Ring piston for a double-acting gripper cylinder, 40 mm bore, 2 to 8 bar. Heights run from the cylinder floor; stem heights are for the open position.

- Stroke 5.2 mm. Open, it lands on a boss 19 mm across and 1.9 high. Closed, it lands on a ring of 35 to 39.9 mm at height 10.7. A channel 2.5 mm wide cuts through this ring and brings the opening air in.
- Behind that ring the cover has a central pocket, 19 mm across, with its floor at 15.6.
- Stem: ground to 13.94 mm up to height 4.5, then a 12.3 mm groove, 1.3 wide, with a 12 × 1 mm O-ring, then M13 × 0.5 to its ground end at 9.1. Its bore is 10.2 mm, and a fixed tube runs in it.
- The stem is guided elsewhere.
- Force: up to 882 N pulling on the stem.
- It is fitted from the open rear of the cylinder.
- Air must reach both faces at the end stops.

There is little shoulder on a 14 mm stem with a 10.2 mm bore, so I make the piston its own nut. It centres on the ground stem with 0.03 mm of play, covers the O-ring, and tightens against the stem's end on a 1.1 mm land. The thread is 2.4 mm long. At 3 Nm and 8 bar it shears at about 41 MPa, which 7075 aluminium bears easily. Pilot, thread, seat and rim are turned in one chucking, so they run true to each other.

The rim is 39.7 mm across and 5 mm thick. The stem does the guiding, so only a quad ring touches the cylinder, squeezed 14 percent in its groove.

A dish in the front, 20 mm across and 1.4 deep, takes the boss and leaves 0.5 mm under the rim for air. The hub behind is 18 mm across and ends 0.2 mm short of the pocket's floor when closed. Two 3 mm holes take a pin spanner.

The model, in FreeCAD:

```python
"""Piston. Heights count from the rim's front face toward the rear; open, that face stands 0.5 mm off the cylinder floor."""

import math
import FreeCAD as App
import Part
from FreeCAD import Vector

edge_break = 0.3
stem_bore = 14
cylinder_d = 40
boss_d = 19
boss_h = 1.9
narrow_groove = 1.3
seal_lead = 30  # degrees, on the mouth of the pilot bore, which is pushed over the O-ring
stem_d = stem_bore - 0.06
stem_hole = 10.2
pilot_h = 2.6
pilot_play = 0.03
stem_thread = (13, 0.5)
nut_h = 2.4  # short, as on a ring nut: it shears at 40 MPa with its preload and 8 bar
nut_relief_d, nut_relief_w = 13.1, 0.9
socket_h = pilot_h + narrow_groove + nut_h + nut_relief_w
piston_d, piston_t, piston_hub_d = cylinder_d - 0.3, 5, 18
floor_gap = 0.5  # lets air under the piston when it lies on the boss
dish_d, dish_h = boss_d + 1, boss_h - floor_gap
quad_groove_d = 35.5
quad_groove_w = 3.1
quad_z = piston_t / 2
pilot_d, piston_bore = stem_d + pilot_play, stem_hole
stem_seat_t = 1.1  # the land that the stem's ground end is tightened against, to 3 Nm
nut_z, stem_seat_z = dish_h + pilot_h + narrow_groove, dish_h + socket_h
piston_h = stem_seat_z + stem_seat_t
spanner_d, spanner_h, spanner_r = 3, 3, 13


def lead(length):
    """How far a seal's lead-in of that length steps off the radius."""
    return length * math.tan(math.radians(seal_lead))


def groove(r, root_d, z, width):
    """The four corners of a seal groove, in rising order."""
    return [(r, z - width / 2), (root_d / 2, z - width / 2), (root_d / 2, z + width / 2), (r, z + width / 2)]


def section(points):
    """The half section of a turned piece."""
    corners = [Vector(x, 0, z) for x, z in points]
    return Part.Face(Part.makePolygon(corners + corners[:1]))


c, r, thread_r = edge_break, piston_d / 2, stem_thread[0] / 2
piston = section([
    (pilot_d / 2, dish_h + c), (pilot_d / 2 + lead(c), dish_h), (dish_d / 2, dish_h), (dish_d / 2, 0), (r - c, 0), (r, c),
    *groove(r, quad_groove_d, quad_z, quad_groove_w), (r, piston_t - c), (r - c, piston_t),
    (piston_hub_d / 2, piston_t), (piston_hub_d / 2, piston_h - c), (piston_hub_d / 2 - c, piston_h),
    (piston_bore / 2 + c, piston_h), (piston_bore / 2, piston_h - c), (piston_bore / 2, stem_seat_z),
    *groove(thread_r, nut_relief_d, stem_seat_z - nut_relief_w / 2, nut_relief_w)[2::-1], (thread_r, nut_z), (pilot_d / 2, nut_z),
]).revolve(Vector(0, 0, 0), Vector(0, 0, 1), 360)
for x in (spanner_r, -spanner_r):
    piston = piston.cut(Part.makeCylinder(spanner_d / 2, spanner_h, Vector(x, 0, piston_t - spanner_h)))

result = piston
Part.show(result)
```
